- Piston of a double-acting air cylinder, 4 to 8 bar, with a stroke of 4.27 mm.
- Datum: the lower stop face, z toward the rod, with the piston at the bottom of its stroke.
- Cylinder: 11 mm honed bore up to z 8.9, where it narrows to an M8 × 0.5 thread.
- Lower stop: a flat cap at z 0. Upper stop: the face of a bush at z 11.27, which the piston must meet with its top at z 7.
- Air enters through 1.1 mm drillings in the wall, at z 0.4 to 1.6 and z 9.9 to 11.0. Neither may be shut off or crossed by the seal.
- Seal: one O-ring, 8 × 1.5.
- Rod: M3 end, 5.7 mm long, with a 3.4 mm shoulder. The piston is screwed on from below and must come off for service.
- Annual need: 800.

Light weight softens the blow at each stop, so the piston is 7075-T6 aluminium, hard anodised against wear. It is turned from bar.

The disc is 10.85 mm across and 3.6 mm thick. A groove with an 8.3 mm floor squeezes the O-ring by 10%. Bosses of 6.5 mm diameter make the stops. The lower one is 0.8 mm high and keeps part of the lower drilling open beneath the disc. The groove starts at z 1.6, so the seal stays above that drilling.

The upper boss is 2.6 mm high. It enters the narrower thread and reaches the bush while the disc is still 0.2 mm short of the end of the bore. Air passes round it to the upper drilling.

An M3 thread runs right through. Medium threadlocker keeps it from working loose and seals it between the two air chambers; it still lets the piston be unscrewed. A slot 1 mm wide and 0.8 mm deep in the lower face takes a flat driver.

CAD program (CadQuery, mm):

```python
"""Piston."""

import cadquery as cq

M3 = 3
EDGE = 0.3  # edge break
BORE_D = 11
PISTON_D, PISTON_L = BORE_D - 0.15, 7
BOSS_D, LOWER_BOSS, UPPER_BOSS = 6.5, 0.8, 2.6  # stops that leave the orifices open
SEAL_GROOVE_D, SEAL_GROOVE_Z, GROOVE_W = 8.3, 1.6, 2  # squeezes the piston seal 10%
DRIVER_SLOT, DRIVER_DEPTH = 1, 0.8  # across the lower face, for a flat driver

boss = cq.Workplane("XY").circle(BOSS_D / 2).extrude(PISTON_L)
head = (
    cq.Workplane("XY", origin=(0, 0, LOWER_BOSS))
    .circle(PISTON_D / 2)
    .extrude(PISTON_L - LOWER_BOSS - UPPER_BOSS)
    .edges("%CIRCLE")
    .chamfer(EDGE)
)
seal_groove = (
    cq.Workplane("XY", origin=(0, 0, SEAL_GROOVE_Z))
    .circle(PISTON_D)
    .circle(SEAL_GROOVE_D / 2)
    .extrude(GROOVE_W)
)
driver_slot = cq.Workplane("XY").rect(PISTON_D, DRIVER_SLOT).extrude(DRIVER_DEPTH)

result = (
    boss.union(head)
    .cut(seal_groove)
    .faces(">Z")
    .workplane(origin=(0, 0, PISTON_L))
    .hole(M3)
    .cut(driver_slot)
)
```
